A robot stands on a steel table with four legs, and each leg needs a foot that ties it to a concrete floor. The datum is the leg's vertical axis at floor level.

1. The leg is a 150 mm square steel tube with 6 mm walls and 12 mm outer corner radii. It stands upright on the foot, centred on the datum, and is closed at its top.
2. A hit on the robot's end stop is the worst case. It puts 23 kN upward or 32 kN downward on the foot.
3. The same hit adds 19 kN sideways along the tube's diagonal, and 8.5 kN·m of bending in the same direction.
4. Nothing may reach further than 210 mm from the axis, measured square to the tube's sides.
5. The floor fixings must be reachable with a socket wrench while the leg is in place.
6. The hall is dry and dusty.
7. 1,200 are needed a year.

Bending along the diagonal decides this part, because one corner then takes most of the pull. I use a flat S235 plate, 250 mm square, laser cut and welded to the tube.

Four 22 mm holes on a 196 mm square take M20 anchors. Each hole's centre lies 37.5 mm from the tube's corner, which leaves room for a socket beside the weld.

The corner anchor takes 8.5 kN·m / 0.277 m = 31 kN, plus 6 kN of the uplift. Its 37 kN bends the plate's corner at the tube, where the section is about 151 mm wide. At 20 mm thick that gives 37,000 x 37.5 / 10,100 = 137 MPa. A 10 mm plate would see four times as much and yield.

A fifth 22 mm hole in the middle opens the closed tube, so that hot air can escape during welding.

The model, in OpenSCAD:

```openscad
// Table foot.

$fn = 96;

eps = 0.01;

clear_20 = 22;  // clearance hole for M20

plate_t = 20;
table_foot = 250;
corner_r = 12;
anchor_pitch = 196;

centre = [[0, 0]];
anchor_holes = corners(anchor_pitch, anchor_pitch);

function corners(w, h, centre = [0, 0]) =
    [for (s = [[1, 1], [-1, 1], [-1, -1], [1, -1]])
        [centre[0] + s[0] * w / 2, centre[1] + s[1] * h / 2]];

module rounded_square(size, r) {
    offset(r = r)
        square(size - 2 * r, center = true);
}

module foot() {
    difference() {
        linear_extrude(height = plate_t)
            rounded_square(table_foot, corner_r);

        for (p = concat(anchor_holes, centre))
            translate([p[0], p[1], -eps])
                cylinder(d = clear_20, h = plate_t + 2 * eps);
    }
}

foot();
```
